- Datum: the middle of a cage, seen along the pump that lies in it; y to the side, z up.
- This upright part holds the front of the pump and of the valve beside it. A soft pad behind it presses both to the rear.
- Pump: centre at y = -9, z = 0. The motor, 24.4 mm across, passes forward through this part; the head behind it is 27 mm across and must not.
- Valve: body 15 x 13 mm behind this part, centre at y = 15.5. A 4 mm tube passes forward on its centre, and two thin leads 5 mm above it.
- Floor and roof: 2 mm plates, 30 mm apart and 52 mm wide, with slots 8.4 x 3.4 mm at y = ±14.
- Load: the pad's push, the pump's 62 g with its vibration, and the valve's 16 g.
- Indoors. Quantity: 2,000 yearly.

The part is a wall with two openings, held at top and bottom. Laser-cut acrylic gives the openings and the tabs in one cut, with no tool to pay for.

The motor's hole is 24.8 mm, 0.2 mm clear all round. The pump's 27 mm head overlaps its rim by 1.1 mm, so the pump can't slide forward. Only 2.6 mm is left above and below this hole in a 30 mm high wall, so I use 3 mm sheet, which the slots also allow.

One upright slot, 4.4 mm wide, takes the valve's tube at its lower end and the leads at its upper end, 5 mm higher. The valve's body is much wider and stays behind.

Two 8 mm tabs at top and bottom stand in floor and roof and end flush with their outer faces. They need no screws. The wall is 50 mm wide, 1 mm inside the plates on each side.

CAD program (FreeCAD, mm):

```python
"""Front cradle, drawn flat: x is the cage's y, y is the cage's z, and z runs to the rear from the front face."""

import FreeCAD as App
import Part
from FreeCAD import Vector

SHEET = 2  # floor and roof
STACK_POST = 30
PUMP_Y = -9
VALVE_Y = 15.5
MOTOR_D = 24.4
NOZZLE_D = 4
VALVE_LEADS = 5
CRADLE_W, CRADLE_TAB, CRADLE_TAB_Y, CUT_PLAY = 50, 8, 14, 0.4
CRADLE_T = (3, SHEET)


def cradle_blank(thickness):
    """Across the cage; its tabs stand in roof and floor."""
    plate = Part.makeBox(CRADLE_W, STACK_POST, thickness, Vector(-CRADLE_W / 2, -STACK_POST / 2, 0))
    tab_height = STACK_POST + 2 * SHEET
    tabs = [
        Part.makeBox(CRADLE_TAB, tab_height, thickness, Vector(x - CRADLE_TAB / 2, -tab_height / 2, 0))
        for x in (-CRADLE_TAB_Y, CRADLE_TAB_Y)
    ]
    plate = plate.multiFuse(tabs).removeSplitter()

    motor = Part.makeCylinder((MOTOR_D + CUT_PLAY) / 2, thickness, Vector(PUMP_Y, 0, 0))

    # for the valve's tube and its leads
    r = (NOZZLE_D + CUT_PLAY) / 2
    left, right = VALVE_Y - r, VALVE_Y + r
    slot = Part.Wire([
        Part.LineSegment(Vector(right, 0, 0), Vector(right, VALVE_LEADS, 0)).toShape(),
        Part.Arc(Vector(right, VALVE_LEADS, 0), Vector(VALVE_Y, VALVE_LEADS + r, 0), Vector(left, VALVE_LEADS, 0)).toShape(),
        Part.LineSegment(Vector(left, VALVE_LEADS, 0), Vector(left, 0, 0)).toShape(),
        Part.Arc(Vector(left, 0, 0), Vector(VALVE_Y, -r, 0), Vector(right, 0, 0)).toShape(),
    ])
    slot = Part.Face(slot).extrude(Vector(0, 0, thickness))

    return plate.cut(motor).cut(slot)


thickness = CRADLE_T[0]

result = cradle_blank(thickness)
Part.show(result)
```
